When a pipe crawler is stuck, it is hauled back by two 2 mm wire lanyards, and this part passes their pull to the crawler's tail. It sits on the rear face of a socket's flange, 28.6 mm square, which is the datum; the socket's M20 barrel passes through it, and four M3 cap screws on a 20.6 mm square hold both. The plug's coupling nut, 26 mm across, turns from 7 mm behind the datum. The lanyards lie together on one side of the hose and end in stops 4.5 mm across and 6 mm long. They must come off without disturbing the socket's seal. The pull is 1,500 N straight back. Sewage and gloved hands are the surroundings, and 60 are made a year.

Duplex stainless steel 1.4462, milled from flat in two set-ups and tumbled, since hands and wires meet its edges. The plate is 6 mm thick, 1 mm short of the coupling nut. The nut overlaps the screws, so their heads are sunk 3 mm.

Ears reach 4 mm forward on both sides of the flange. Each has two slots, 2.5 mm wide and open to the side, with a recess for the stop. The lanyards slide in sideways, and a washer on one M3 screw in the yoke's edge keeps them there.

The slots stand 19.5 mm off the axis. With both lanyards on one side, about 12.6 N m reach the section where bore and counterbores leave 53 mm³, so the plate alone sees some 240 MPa. Brass flat is sure of 170, so a brass yoke would be overloaded by some 40% and might bend when the crawler is hauled back. The duplex steel is sure of 450 MPa. It mills more slowly than brass, which 60 a year can bear, and the washer's M3 screw, stainless in stainless, goes in with medium threadlocker, which also keeps the threads from galling. I would still proof-pull the first one. One lanyard to each side, where slots and threads are ready, gives 750 N x 9.2 mm = 6.9 N m all the way between the screws and about 150 MPa at the middle of the bore, which leaves 45 mm³, but only while both pull alike, so I don't rely on it.

CAD program (build123d, mm):

```python
"""Tow yoke, of duplex stainless steel 1.4462: brass might bend under the lanyards' pull."""

import math
from build123d import *

PITCH = {1.6: 0.35, 2: 0.4, 2.5: 0.45, 3: 0.5, 4: 0.7, 5: 0.8, 6: 1}  # ISO 261 coarse
CLEAR = {1.6: 1.8, 2: 2.2, 2.5: 2.9, 3: 3.4, 4: 4.5, 5: 5.5}  # ISO 273
SOCKET_SCREWS = [(x, y) for x in (-10.3, 10.3) for y in (-10.3, 10.3)]
YOKE_W, YOKE_H, YOKE_T, YOKE_CHAMFER, YOKE_EAR = 46, 28, 6, 7, 4
YOKE_GAP, YOKE_BORE, YOKE_CBORE = 29, 20.5, (6, 3)
LANYARD_SLOT = 2.5
LANYARD_HOLES = [(x, y) for x in (-19.5, 19.5) for y in (-4, 4)]
STOP_SEAT = (4.7, 2)
KEEPER_THREAD = 10


def corners(profile):
    """(radius, z) of a turned outline given as (diameter, z), or (diameter, z, chamfer) at a broken corner."""
    points, out = [Vector(p[0] / 2, p[1]) for p in profile], []
    for k, p in enumerate(profile):
        near = (points[k - 1], points[(k + 1) % len(points)])
        out += [points[k] + (q - points[k]).normalized() * p[2] for q in near] if len(p) > 2 else [points[k]]
    return [(p.X, p.Y) for p in out]


def half_section(profile):
    with BuildSketch() as sketch:
        with BuildLine():
            Polyline(*corners(profile), close=True)
        make_face()
    return Plane.XZ * sketch.sketch


def turned(profile):
    with BuildPart() as part:
        revolve(half_section(profile), Axis.Z)
    return part.part


def point_of(d):
    """Height of a 118 degree drill point."""
    return d / 2 / math.tan(math.radians(59))


def core(m):
    return round(m - PITCH[m], 2)


def tapped(m, depth):
    """A blind tapped hole, drilled two pitches deeper; like all holes it runs from z = 0 toward -z."""
    end = depth + 2 * PITCH[m]
    return turned([(0, 0), (m, 0), (m, -depth), (core(m), -depth), (core(m), -end), (0, -end - point_of(core(m)))])


def plain(d, depth):
    return turned([(0, 0), (d, 0), (d, -depth), (0, -depth)])


def counterbored(m, head, depth):
    return turned([(0, 0), (head[0], 0), (head[0], -head[1]), (CLEAR[m], -head[1]), (CLEAR[m], -depth), (0, -depth)])


def facing(points, way):
    """Places on a face that looks along way."""
    return [Plane(p, z_dir=way).location for p in points]


def level(points, z, way=1):
    """Places on a face at height z that looks up (1) or down (-1)."""
    return [Location((x, y, z), (0 if way > 0 else 180, 0, 0)) for x, y in points]


with BuildPart() as yoke:
    with BuildSketch(Plane.XY.offset(-YOKE_EAR)) as outline:
        Rectangle(YOKE_W, YOKE_H)
        chamfer(outline.vertices(), YOKE_CHAMFER)
    extrude(amount=YOKE_EAR + YOKE_T)
    Box(YOKE_GAP, YOKE_H, YOKE_EAR, align=(Align.CENTER, Align.CENTER, Align.MAX), mode=Mode.SUBTRACT)
    with Locations((0, 0, YOKE_T)):
        add(plain(YOKE_BORE, YOKE_T), mode=Mode.SUBTRACT)
    with Locations(*level(SOCKET_SCREWS, YOKE_T)):
        add(counterbored(3, YOKE_CBORE, YOKE_T), mode=Mode.SUBTRACT)
    with BuildSketch(Plane.XY.offset(-YOKE_EAR)):  # slots for the lanyards, open to the side
        with Locations(*[(math.copysign(YOKE_W / 2, x), y) for x, y in LANYARD_HOLES]):
            SlotCenterToCenter(YOKE_W - 2 * abs(LANYARD_HOLES[0][0]), LANYARD_SLOT)
    extrude(amount=YOKE_EAR + YOKE_T, mode=Mode.SUBTRACT)
    with Locations(*level(LANYARD_HOLES, -YOKE_EAR, -1)):
        add(plain(*STOP_SEAT), mode=Mode.SUBTRACT)
    for side in (1, -1):
        with Locations(*facing([(side * YOKE_W / 2, 0, YOKE_T / 2)], (side, 0, 0))):
            add(tapped(3, KEEPER_THREAD), mode=Mode.SUBTRACT)

result = yoke.part
```
